A robot's shoulder reducer and its motor have to be joined to the base by one ring. Take z = 0 as the base's seat, on the joint axis.

Below: a 100 mm bore, a 163 mm recess 4 mm deep, eight M5 threads on a 150 mm circle, a clocking hole for a 5 mm pin 63 mm off axis. The motor comes on a 90 × 10 mm flange with a 64 mm sealed spigot, 6 mm long, and three M4 screws at radius 40. Its wave generator, 62.7 mm across, must pass through.

Above: the reducer's fixed part is 85 mm in diameter, with its face at z = 8, twelve M4 threads on a 77 mm circle and, inside them, a 68 × 1.5 mm O-ring in that face. Around it turns a 110 mm ring. The arm's underside sweeps at z = 26; a notch in it, 3 mm wide and 2 mm deep, stands on the clocking pin's side at the joint's zero.

Peak torque is 137 N m. Grease must stay in. The joint's zero must be findable with a 3 mm blade. Yearly need: 800.

Motor and reducer must share one axis, so the ring is turned from 6061-T6 with the 64 mm flange bore and the 85 mm reducer pilot cut in one chucking. It is then drilled and anodised black.

A 10 mm web lies between the two. The reducer's screws enter from below with their heads sunk 4.5 mm, so the motor flange seats flat over them. Each takes 137 / 0.0385 / 12 = 297 N. The three flange threads stand between them.

The 64 mm bore passes the wave generator and seals on the spigot's O-ring; the web's upper face seals on the reducer's, inside the screw holes. Outside, a 162 mm flange, 13 mm thick, carries the eight base screws in counterbores.

A 138 mm collar rises to z = 25, 1 mm under the arm, and shields the turning ring with 3 mm of air around it. A notch 3 mm wide and 2 mm deep in its top takes the zero blade. A reamed hole underneath holds the pin.

The model, in build123d:

```python
"""Shoulder ring."""

import math
from typing import NamedTuple
from build123d import *

FIT = 0.02  # clearance of a pilot, taken off the shaft
LEAD_IN = 0.5
PITCH = {3: 0.5, 4: 0.7, 5: 0.8, 6: 1, 8: 1.25, 12: 1, 20: 1.5, 32: 1.5}
CLEAR = {3: 3.4, 4: 4.5, 5: 5.5, 6: 6.6, 8: 9}
COUNTERBORE = {3: (6.5, 3.5), 4: (8, 4.5), 5: (9.5, 5.5)}
DOWEL_D, DOWEL_LENGTH, PIN_PRESS = 5, 12, 0.02  # m6 pins
DOWEL_PRESS = DOWEL_D - PIN_PRESS
POINT_ANGLE = 140  # of the drills
UP, DOWN = (0, 0, 1), (0, 0, -1)


class Reducer(NamedTuple):
    """A silk-hat strain wave unit with its crossed roller bearing; lengths run from the circular spline's face."""
    ratio: int
    outside: float
    length: float
    hat_flange: float
    spline_outside: float
    spline_width: float
    teeth_d: float
    spline_circle: float
    output_circle: float
    screw: int
    hub_end: float
    entry: float  # the housing's bore, through which the wave generator comes in at the cup's open end
    spline_seal: tuple
    hat_seal: tuple


class Holes(NamedTuple):
    """Like holes: their mouths, the way they are drilled, diameter or thread, and depth. kind: drill, tap or ream."""
    points: list
    way: tuple
    d: float
    depth: float
    kind: str = "drill"
    through: bool = True
    seat: tuple = (0, 0)  # counterbore: diameter, depth
    sink: float = 0  # countersink: diameter


def polar(r, count, first=0, centre=(0, 0)):
    angles = [math.radians(first + 360 * k / count) for k in range(count)]
    return [(centre[0] + r * math.cos(a), centre[1] + r * math.sin(a)) for a in angles]


def level(points, z):
    return [(x, y, z) for x, y in points]


def tangents(outline):
    """The straight runs of an outline, from each circle to the next."""
    runs = []
    for (x0, y0, r0), (x1, y1, r1) in zip(outline, outline[1:] + outline[:1]):
        a = math.atan2(y1 - y0, x1 - x0) - math.acos((r0 - r1) / math.hypot(x1 - x0, y1 - y0))
        runs.append(((x0 + r0 * math.cos(a), y0 + r0 * math.sin(a)), (x1 + r1 * math.cos(a), y1 + r1 * math.sin(a))))
    return runs


def face_of(outline):
    if len(outline) == 1:
        x, y, r = outline[0]
        return Face(Wire.make_circle(r, Plane((x, y, 0))))
    runs, edges = tangents(outline), []
    for (start, end), (following, _) in zip(runs, runs[1:] + runs[:1]):
        edges.append(Edge.make_line(start, end))
        if math.dist(end, following) > 1e-6:
            edges.append(Edge.make_tangent_arc(end, Vector(end) - Vector(start), following))
    return Face(Wire(edges))


SHOULDER_GEAR = Reducer(80, 110, 34, 3, 85, 10, 63.5, 77, 102, 4, 10, 64, (68, 1.5), (90, 1.5))  # size 25; its cam is 62.7 over the major axis
GEAR_SCREWS = 12
GEAR_PILOT = 3
FLANGE_D = 90
FLANGE_PLAY = 2
FLANGE_SCREWS = polar(40, 3)
MARK_W = 3
MARK_DEPTH = 2
MARK_LENGTH = 12
SHOULDER_MARK = 65
RING_D = 162
RING_T = 13
RING_COLLAR = 138
RING_HEIGHT = 25
RING_SPIGOT, RING_SPIGOT_LENGTH, RING_MOTOR_SEAT, RING_WEB, RING_ROOM = 100, 8, -2, 10, 116
RING_SCREWS, RING_DOWEL = polar(75, 8, 22.5), [(0, 63)]


def spline_screws(gear):
    return polar(gear.spline_circle / 2, GEAR_SCREWS, 180 / GEAR_SCREWS)


RING_HOLES = {
    "base": Holes(level(RING_SCREWS, RING_T), DOWN, CLEAR[5], RING_T, seat=COUNTERBORE[5]),
    "reducer": Holes(level(spline_screws(SHOULDER_GEAR), RING_MOTOR_SEAT), UP, CLEAR[4], RING_WEB, seat=COUNTERBORE[4]),
    "flange": Holes(level(FLANGE_SCREWS, RING_MOTOR_SEAT), UP, 4, RING_WEB, "tap"),
    "dowel": Holes(level(RING_DOWEL, 0), UP, DOWEL_PRESS, DOWEL_LENGTH / 2, "ream", False),
}


def zero_mark(x, r):
    return [(x, r + MARK_W / 2, MARK_W / 2), (x, r + MARK_LENGTH, MARK_W / 2)]


def lean(height, draft):
    return height * math.tan(math.radians(draft))


def slab(outline, z0, z1, mode=Mode.ADD, plane=Plane.XY):
    return extrude(plane.offset(z0) * face_of(outline), z1 - z0, dir=plane.z_dir, mode=mode)


def chamfered(profile):
    """The points of a turned profile; a corner (r, z, size) is chamfered."""
    points = []
    for before, corner, after in zip(profile[-1:] + profile[:-1], profile, profile[1:] + profile[:1]):
        here = Vector(corner[:2])
        cut = [here + (Vector(p[:2]) - here).normalized() * corner[2] for p in (before, after)] if len(corner) > 2 else [here]
        points += [(p.X, p.Y) for p in cut]
    return points


def turned(profile, mode=Mode.ADD):
    return revolve(Face(Wire.make_polygon([(r, 0, z) for r, z in chamfered(profile)])), Axis.Z, mode=mode)


def drill_size(holes):
    """Diameter and full depth of the drill that makes a hole or goes before its tap or reamer."""
    if holes.kind == "tap":
        return round(holes.d - PITCH[holes.d], 1), holes.depth + (0 if holes.through else 2.5 * PITCH[holes.d])
    if holes.kind == "ream":
        return round(holes.d - 0.2, 1), holes.depth + (0 if holes.through else 1)
    return holes.d, holes.depth


def drill(*patterns):
    for holes in patterns:
        r, (core, deep), (seat_d, seat_depth) = holes.d / 2, drill_size(holes), holes.seat
        if seat_d:
            mouth = [(seat_d / 2, -0.5), (seat_d / 2, seat_depth), (r, seat_depth)]
        else:
            mouth = [(holes.sink / 2, 0), (r, holes.sink / 2 - r)] if holes.sink else [(r, 0)]
        if holes.through:
            end = [(r, holes.depth), (0, holes.depth)]
        else:
            end = [(r, holes.depth), (core / 2, holes.depth), (core / 2, deep), (0, deep + lean(core / 2, 90 - POINT_ANGLE / 2))]
        tool = turned([(0, mouth[0][1]), *mouth, *end], Mode.PRIVATE)
        add([Plane(p, z_dir=holes.way) * tool for p in holes.points], mode=Mode.SUBTRACT)


def shoulder_ring_profile():
    spigot, bore, pilot = (RING_SPIGOT - FIT) / 2, SHOULDER_GEAR.entry / 2, SHOULDER_GEAR.spline_outside / 2
    recess, seat = (FLANGE_D + FLANGE_PLAY) / 2, RING_MOTOR_SEAT + RING_WEB
    return [(bore, RING_MOTOR_SEAT, 1), (recess, RING_MOTOR_SEAT), (recess, -RING_SPIGOT_LENGTH, LEAD_IN), (spigot, -RING_SPIGOT_LENGTH, 1), (spigot, 0),
            (RING_D / 2, 0, LEAD_IN), (RING_D / 2, RING_T, LEAD_IN), (RING_COLLAR / 2, RING_T), (RING_COLLAR / 2, RING_HEIGHT, LEAD_IN),
            (RING_ROOM / 2, RING_HEIGHT, LEAD_IN), (RING_ROOM / 2, seat + GEAR_PILOT), (pilot, seat + GEAR_PILOT, LEAD_IN), (pilot, seat), (bore, seat, LEAD_IN)]


with BuildPart() as ring:
    turned(shoulder_ring_profile())
    slab(zero_mark(0, SHOULDER_MARK), RING_HEIGHT - MARK_DEPTH, RING_HEIGHT, Mode.SUBTRACT)
    drill(*RING_HOLES.values())

result = ring.part
```
